I'd like a hand-operated lock for a small folding mast. z = 0 is the top of the mast's foot.

The hinge's fork is 11.9 mm in diameter and rises to z = 11; its pivot is at z = 7. The folding stub has an M8 x 1 male thread from z = 14 to 23, and a 4 mm rod continues upward from it. Locked, your part has to stop the hinge moving under a 10 N push at z = 127. Unlocked, it stays on the rod and folds down with the mast through 90 degrees. The foot reaches 13 mm from the axis that way, and the surface it stands on is at z = -3. No tools, one per aircraft, 500 a year.

A threaded sleeve locks the hinge by covering it. The skirt has a 12 mm bore, 12 mm deep, and slides over the fork with 0.1 mm of play until it bears on the foot. The 1.27 N m from the push becomes a couple of about 120 N over the 11 mm of fork inside, which a 1.5 mm wall in 6061-T6 takes.

Above the skirt an M8 x 1 thread runs to z = 24.5, past the stub's end, so the skirt meets the foot before the thread runs out. After 11 turns it is off the thread and slides up the rod through a 4.2 mm hole.

Lifted 21 mm, its lower end is 14 mm from the pivot. Folded down, the 15 mm body then passes the foot's end and stays 2.5 mm above the surface. The lower 16 mm is knurled for fingers; above that it tapers to 9.5 mm. It is all turned.

The part in OpenSCAD (millimetres):

```openscad
// Mast collar. It screws down the stub until its knurled skirt encloses the fork and bears on the foot.

$fn = 96;

STUB_THREAD = 8;
STUB_PITCH = 1;
COLLAR_D = 15;
COLLAR_H = 28;
COLLAR_KNURL = 16;
COLLAR_TOP_D = 9.5;
SKIRT_BORE = 12;
SKIRT_DEPTH = 12;
COLLAR_THREAD = 24.5;
COLLAR_DRILL = 26.1;
ROD_D = 4;

r = COLLAR_D / 2;
skirt = SKIRT_BORE / 2;
thread = STUB_THREAD / 2;
drill = (STUB_THREAD - STUB_PITCH) / 2;
hole = ROD_D / 2 + 0.1;

// A half section (radius, height) to revolve about z.
module section() {
    polygon([
        [skirt, 0], [r - 0.4, 0], [r, 0.4], [r, COLLAR_KNURL],
        [COLLAR_TOP_D / 2, COLLAR_H], [hole, COLLAR_H],
        [hole, COLLAR_DRILL], [drill, COLLAR_DRILL],
        [drill, COLLAR_THREAD], [thread, COLLAR_THREAD],
        [thread, SKIRT_DEPTH], [skirt, SKIRT_DEPTH]
    ]);
}

module collar() {
    rotate_extrude() section();
}

collar();
```
